A pocket quadcopter swings its motors out by hand on short arms, and this hand of arm is used twice in each, 400,000 a year. Measured from the pivot's axis at ground level, x toward the motor and angles counter-clockwise from above, it turns on a 3.6 mm post between faces at z 16.2 and 19.3 and holds a motor 6 mm across and 15 mm long at x 16.5, its top end at z 22.45 and its shaft upward; a foot pushed on from below hangs by two windows, 1.3 mm wide with upper edges at z 21.2, on the ±y sides of the motor. A sprung tooth of 0.6 mm radius bears on the arm 2.7 mm from the pivot when free, at 138° when the arm is on its open stop and at 218° or 254° when stowed; two 0.5 mm leads run back to the pivot, lift is 0.11 N, and a careless push of 5 N at the motor meets the stop 4 mm from the pivot.

The push governs, not the lift. At the stop it bends the arm with 5 x 12.4 = 62 N·mm, and a channel 5.2 mm wide and 3 mm high with 1.05 mm walls has about 11.7 mm³ in that direction: 5 MPa, easy for moulded ABS. The channel opens downward, so it draws straight from the mould and takes the leads. Two ribs 0.9 mm apart grip the pair.

The eye is a closed ring, 6.6 over 3.8 mm, with three notches about 0.4 mm deep. The open one is cut at 136°, 2° past the stop, so the tooth rides on its flank and presses the arm against the stop.

The motor enters its 8 mm pod from below and meets a lip at the top. The bore is 6.04 mm, and six crush ribs squeeze the can by 0.1 mm each over 2.9 mm, which spares the bore a tight tolerance. Two ramped catches hold the foot.

The model, in OpenSCAD:

```openscad
// Arm A.

$fn = 96;

EPS = 0.01;
SMALL_WALL = 1.05;
PLAY = 0.1;  // a side, between mouldings
SEAM = 16.2;
FOLDED = 86;  // an arm's angle from straight out, toward the middle; the front arms park outside the rear ones
PARKED = 56;
OPEN_FRONT = -24;  // they bring the middle of the rotors back toward the centre of mass
OPEN_REAR = -30;
POST_D = 3.6;
TOOTH_R = 0.6;
NOTCH_DEPTH = 0.35;
NOTCH_FLANK = 40;
OPEN_NOTCH = 224;  // clockwise round the eye, from the beam: 224 is the brief's 136
NOTCH_LEAD = 2;
LEAD_D = 0.5;  // two ribs in the arm's channel grip the pair
CLIP_X = 9;
LEAD_GRIP = 0.1;  // the clip squeezes the pair's insulation by so much
ARM_L = 16.5;
ARM_W = 5.2;
ARM_H = 3;
EYE_BORE = POST_D + 2 * PLAY;
EYE_D = 6.6;
POD_D = 8;
POD_BOTTOM = 12.6;
POD_TOP = 23.5;
POD_MOUTH_D = 4;
CATCH_W = 1;
CATCH_H = 0.55;
CATCH_TOP = 21;
MOTOR_D = 6;
MOTOR_Z = POD_TOP - SMALL_WALL;
MOTOR_FIT = 0.04;  // the socket is just wider than the can, and its ribs grip
SEAT_L = 2.9;
CRUSH = 0.1;
CRUSH_R = 0.15;
CRUSH_RIBS = 6;
LEFT = ["front left", "rear left"];

function opened(corner) = corner == "front left" ? OPEN_FRONT : OPEN_REAR;

function stowed(corner) = corner == "front left" ? PARKED : FOLDED;

// Where the detent's tooth stands round a pivot, so that one notch serves front and rear.
function tooth_angle(corner) = OPEN_NOTCH - NOTCH_LEAD + opened(corner);

// A notch in the eye's rim, on +x, in which the tooth sinks by the notch's depth.
module notch() {
    apex = EYE_D / 2 - NOTCH_DEPTH - TOOTH_R * (1 / cos(NOTCH_FLANK) - 1);
    back = EYE_D / 2 + PLAY;
    half = (back - apex) / tan(NOTCH_FLANK);
    r = TOOTH_R - PLAY;
    centre = apex + r / cos(NOTCH_FLANK);
    polygon(concat(
        [for (i = [0:16]) let (a = 180 + NOTCH_FLANK * (i / 8 - 1)) [centre + r * cos(a), r * sin(a)]],
        [[back, -half], [back, half]]
    ));
}

// Beam: a channel, open below, that carries the leads
module beam() {
    grip = 2 * LEAD_D - LEAD_GRIP;
    lead_in = grip / 2 + 0.3;
    difference() {
        translate([0, 0, SEAM])
            rotate([90, 0, 90])
                linear_extrude(ARM_L)
                    polygon([
                        [-ARM_W / 2, 0], [ARM_W / 2, 0],
                        [ARM_W / 2, ARM_H - 0.4], [ARM_W / 2 - 0.4, ARM_H],
                        [-ARM_W / 2 + 0.4, ARM_H], [-ARM_W / 2, ARM_H - 0.4]
                    ]);
        translate([0, 0, SEAM - EPS])
            linear_extrude(ARM_H - SMALL_WALL + EPS) {
                difference() {
                    translate([-EPS, -ARM_W / 2 + SMALL_WALL])
                        square([ARM_L + 2 * EPS, ARM_W - 2 * SMALL_WALL]);
                    translate([CLIP_X, 0])
                        square([SMALL_WALL, ARM_W], center = true);
                }
                translate([-EPS, -grip / 2])
                    square([ARM_L + 2 * EPS, grip]);
            }
        // Lead-in of the clip
        translate([CLIP_X, 0, SEAM])
            rotate([90, 0, 90])
                linear_extrude(SMALL_WALL + 2 * EPS, center = true)
                    polygon([[-lead_in - EPS, -EPS], [lead_in + EPS, -EPS], [0, lead_in]]);
    }
}

// Pod, with two catches for the foot's straps
module pod() {
    pod = POD_D / 2;
    ramp = CATCH_TOP - 2.8;
    rotate_extrude()
        polygon([
            [0, POD_BOTTOM], [pod - 0.035, POD_BOTTOM], [pod, SEAM],
            [pod - 0.09, POD_TOP - 0.4], [pod - 0.5, POD_TOP], [0, POD_TOP]
        ]);
    for (side = [0, 180])
        rotate(side)
            rotate([90, 0, 90])
                linear_extrude(CATCH_W, center = true)
                    polygon([
                        [pod - 0.3, ramp], [pod - 0.06, ramp],
                        [pod + CATCH_H, CATCH_TOP - 0.5], [pod + CATCH_H, CATCH_TOP],
                        [pod - 0.3, CATCH_TOP]
                    ]);
}

// Motor socket for the 6 mm can, with a lead-in below and a lip above
module socket() {
    bore = (MOTOR_D + MOTOR_FIT) / 2;
    rotate_extrude()
        polygon([
            [0, POD_BOTTOM - EPS], [bore + 0.25, POD_BOTTOM - EPS], [bore + 0.25, POD_BOTTOM],
            [bore + 0.06, POD_BOTTOM + 0.4], [bore, MOTOR_Z - SEAT_L], [bore, MOTOR_Z],
            [POD_MOUTH_D / 2, MOTOR_Z], [POD_MOUTH_D / 2, POD_TOP + EPS], [0, POD_TOP + EPS]
        ]);
}

// Crush ribs, pointed below
module crush_ribs() {
    for (i = [0:CRUSH_RIBS - 1])
        rotate(i * 360 / CRUSH_RIBS)
            translate([MOTOR_D / 2 - CRUSH + CRUSH_R, 0, MOTOR_Z - SEAT_L])
                rotate_extrude()
                    polygon([[0, -1], [CRUSH_R / 4, -1], [CRUSH_R, 0], [CRUSH_R, SEAT_L + EPS], [0, SEAT_L + EPS]]);
}

// Origin on the pivot's axis at floor level; the motor stands on +x.
module arm_a() {
    difference() {
        union() {
            difference() {
                union() {
                    beam();
                    // Eye: a closed ring, with a notch for each resting place
                    translate([0, 0, SEAM])
                        cylinder(d = EYE_D, h = ARM_H);
                }
                translate([0, 0, SEAM - EPS]) {
                    cylinder(d = EYE_BORE, h = ARM_H + 2 * EPS);
                    cylinder(r1 = EYE_BORE / 2 + 0.15 + EPS, r2 = EYE_BORE / 2, h = 0.15 + EPS);
                    linear_extrude(ARM_H + 2 * EPS)
                        for (angle = concat([OPEN_NOTCH], [for (corner = LEFT) tooth_angle(corner) - stowed(corner)]))
                            rotate(-angle)
                                notch();
                }
            }
            translate([ARM_L, 0, 0])
                pod();
        }
        translate([ARM_L, 0, 0])
            socket();
    }
    translate([ARM_L, 0, 0])
        crush_ribs();
}

arm_a();
```
